We need the fitting that joins a vacuum vessel's rear port to three devices: the vacuum valve straight behind, a vent valve and a pressure sensor left and right.

Measure from the port's outer seat, 22.5 mm across; the round wall stands 1 mm proud beside it. The wall is 8.5 mm thick, with a 13.5 mm hole and a 6 mm G1/4 nut inside. The rotor and its tubes sweep to 46 mm inward of the seat. A heater ends 19 mm below the axis.

The vacuum valve (0.28 kg, 30 mm long, 12 mm G1/4 nose) must end before the cabinet wall at 79 mm. The side devices have 8 mm G1/8 noses and bodies up to 24 mm across. Each joint takes a 2 mm bonded seal, 20.6 mm across for G1/4 and 15.9 mm for G1/8.

Keep 6 mm clear bore. Full vacuum, water and ethanol vapour; 300 a year.

Four joints meet here, and each needs a flat face for its seal. I turn the body from stainless steel 316, which stands the vapour uncoated, and mill two flats on it. At 34 mm diameter and 28 mm across, each flat is 19 mm wide and carries the 15.9 mm seal.

The front thread is 19 mm long. Seal, wall and nut take 2 + 8.5 + 6 = 16.5 mm, so it passes the nut by 2.5 mm and stays 29 mm clear of the rotor and its tubes. A relief at its root lets the seal lie flat on the face.

The side ports stand 13 mm from the front, so a 24 mm body keeps behind that face. The rear port is drilled 16 mm deep, and a length of 36 mm leaves 2 mm of metal between it and the side threads. With the valve and two seals the line ends at 70 mm, inside the cabinet.

The bore is 7 mm, above the 6 mm asked.

CAD program (OpenSCAD, mm):

```openscad
// Manifold. Z = 0 is its front face, 2 mm behind the port's outer seat;
// Z runs to the rear, and the flats face left and right along X.

$fn = 96;

eps = 0.01;

// ISO 228 G1/4 and G1/8: diameter
G14 = 13.16;
G18 = 9.73;
LINE_BORE = 7;
BULKHEAD = 19;
MANIFOLD_D = 34;
MANIFOLD_AF = 28;
MANIFOLD_L = 36;
TEE = 13;
TEE_BORE = 8.8;

NIPPLE_RELIEF = [11.2, 2.5];  // diameter, length
MANIFOLD_LINE = [
    [G14 / 2 - 1, -BULKHEAD],
    [G14 / 2, 1 - BULKHEAD],
    [G14 / 2, -NIPPLE_RELIEF[1]],
    [NIPPLE_RELIEF[0] / 2, -NIPPLE_RELIEF[1]],
    [NIPPLE_RELIEF[0] / 2, 0],
    [MANIFOLD_D / 2, 0],
    [MANIFOLD_D / 2, MANIFOLD_L]
];
PORT_D = 11.8;
PORT_DEEP = 13;
PORT_DRILLED = 16;
TEE_DEEP = 8;

module rod(d, z0, z1) {
    translate([0, 0, z0])
        cylinder(d = d, h = z1 - z0);
}

module slab(size, z0, z1) {
    translate([-size[0] / 2, -size[1] / 2, z0])
        cube([size[0], size[1], z1 - z0]);
}

module body() {
    intersection() {
        rotate_extrude()
            polygon(concat(
                [[LINE_BORE / 2, -BULKHEAD]],
                MANIFOLD_LINE,
                [[LINE_BORE / 2, MANIFOLD_L]]
            ));
        slab([MANIFOLD_AF, MANIFOLD_D + 2], -BULKHEAD - 1, MANIFOLD_L + 1);
    }
}

difference() {
    body();

    // Port in the rear face
    rod(G14, MANIFOLD_L - PORT_DEEP, MANIFOLD_L + eps);
    rod(PORT_D, MANIFOLD_L - PORT_DRILLED, MANIFOLD_L + eps);

    // Cross bore, tapped from both flats
    translate([0, 0, TEE])
        rotate([0, 90, 0])
            cylinder(d = TEE_BORE, h = 2 * MANIFOLD_D, center = true);
    for (s = [-1, 1])
        translate([s * MANIFOLD_AF / 2, 0, TEE])
            rotate([0, s * 90, 0])
                rod(G18, -TEE_DEEP, eps);
}
```
